- Hardware for a linear ball guide: the track on which a carriage rides on one row of 20 loaded balls. Two per axis, 1,200 a year.
- Datum: the line through the ball centres. Balls are 5 mm.
- The carriage holds it in a recess 8.06 mm high and 100 mm long, whose back lies 5.5 mm from the datum. The opposite track's face stands 0.5 mm beyond the datum.
- At both ends balls arrive from a return guide whose surface lies 2.7 mm from the datum.
- It takes load up, down and sideways: about 7 N on an end ball in normal running, and an estimated 130 N in a runaway stop. Speed 1 m/s.
- Static charge must pass from carriage to balls.
- Greased, 0 to 40 °C, in a cleanroom, so rust is not allowed.

Balls roll on this piece under load in every direction, and it may not rust. I use 440C, a stainless steel that hardens, drawn to section, hardened and ground. It also conducts the charge.

- **Section.** 5 × 8 mm fills the recess and leaves 0.06 mm of height for a conductive adhesive.
- **Groove.** A gothic arch of 2.6 mm radius touches each ball at 45° on two flanks, so one row takes vertical and side loads. A 1.6 mm wide relief at its bottom lets the grinding wheel run out, with 1.7 mm of steel left behind it.
- **Order.** The groove is ground after bonding, so errors of recess and adhesive do not reach the balls. The program draws it finished: the piece is bonded in with 0.2 mm of stock on the flanks, and its ends are opened last.
- **Ends.** The last 8 mm taper at 0.03 mm in 8, so that a ball takes up its load gradually. A ramp cuts into this taper 2.3 mm from the end, where it has fallen 0.02 mm, and opens the groove to 2.75 mm from the ball line. Its edge then lies 0.05 mm behind the return guide's surface, and arriving balls do not strike it.

The part in build123d (millimetres):

```python
"""Carriage raceway. Built about the line of the balls, which take up their load gradually along its crowned ends."""

from math import sqrt
from build123d import *

EDGE_R, CORNER_R = 0.5, 1  # edges of sections; corners of sections and blanks
BALL_D = 5
ARCH_R = 0.52 * BALL_D  # gothic arch: four-point contact at 45 degrees
ARCH_OFFSET = (ARCH_R - BALL_D / 2) / sqrt(2)
GROOVE_RELIEF_W, GROOVE_RELIEF = 1.6, 3.8  # the grinding wheel's run-out: its width, and its depth from the line of the balls
RACE_GAP = 0.5
RACE_T = 5
RACE_H = 8
RACE_ENTRY, RACE_CROWN = (0.25, 2.5), (0.03, 8)  # a carriage raceway's ends: a ramp from under the return guide, then the crowning; deep, long
CARRIAGE_L = 100
END_X = CARRIAGE_L / 2
X = Vector(1, 0, 0)
Y = Vector(0, 1, 0)
ON_FACE = (Align.CENTER, Align.CENTER, Align.MIN)
BOTH = (-1, 1)


def facing(at, way):
    """A place whose z axis points that way."""
    return Plane(origin=at, z_dir=way, x_dir=Y if abs(way.X) else X).location


def symmetric(corners):
    """The corners, completed about u = 0."""
    return [*corners, *[(-c[0], *c[1:]) for c in reversed(corners)]]


def outline(corners, mirrored=False):
    """A face through corners (u, v) or (u, v, radius)."""
    if mirrored:
        corners = symmetric(corners)
    face = Face(Wire.make_polygon([c[:2] for c in corners]))
    for u, v, radius in (c for c in corners if len(c) == 3):
        face = face.fillet_2d(radius, [face.vertices().sort_by_distance((u, v))[0]])
    return face if face.normal_at().Z > 0 else -face


def ball_groove(stock=0):
    """A gothic arch about the ball's centre; it points to +u."""
    with BuildSketch() as groove:
        for s, mode in zip(BOTH, (Mode.ADD, Mode.INTERSECT)):
            with Locations((-ARCH_OFFSET, s * ARCH_OFFSET)):
                Circle(ARCH_R - stock, mode=mode)
        RectangleRounded(GROOVE_RELIEF, GROOVE_RELIEF_W, EDGE_R, align=(Align.MIN, Align.CENTER))
    return groove.sketch


def flare(half, deep, long):
    """Opens both ends of a ball groove that runs along x."""
    with Locations(*[facing((s * half, 0, 0), -s * X) for s in BOTH]):
        Cone(BALL_D / 2 + deep, BALL_D / 2 - deep, 2 * long, align=ON_FACE, mode=Mode.SUBTRACT)


def carriage_raceway_section(stock=0):
    back, half = -RACE_GAP - RACE_T, RACE_H / 2
    with BuildSketch() as section:
        add(outline([(-RACE_GAP, half), (back, half, CORNER_R), (back, -half, CORNER_R), (-RACE_GAP, -half)]))
        add(ball_groove(stock), rotation=180, mode=Mode.SUBTRACT)
    return section.sketch


with BuildPart() as raceway:
    extrude(Plane.YZ * carriage_raceway_section(), amount=END_X, both=True)
    flare(END_X, *RACE_CROWN)
    flare(END_X, *RACE_ENTRY)

result = raceway.part
```
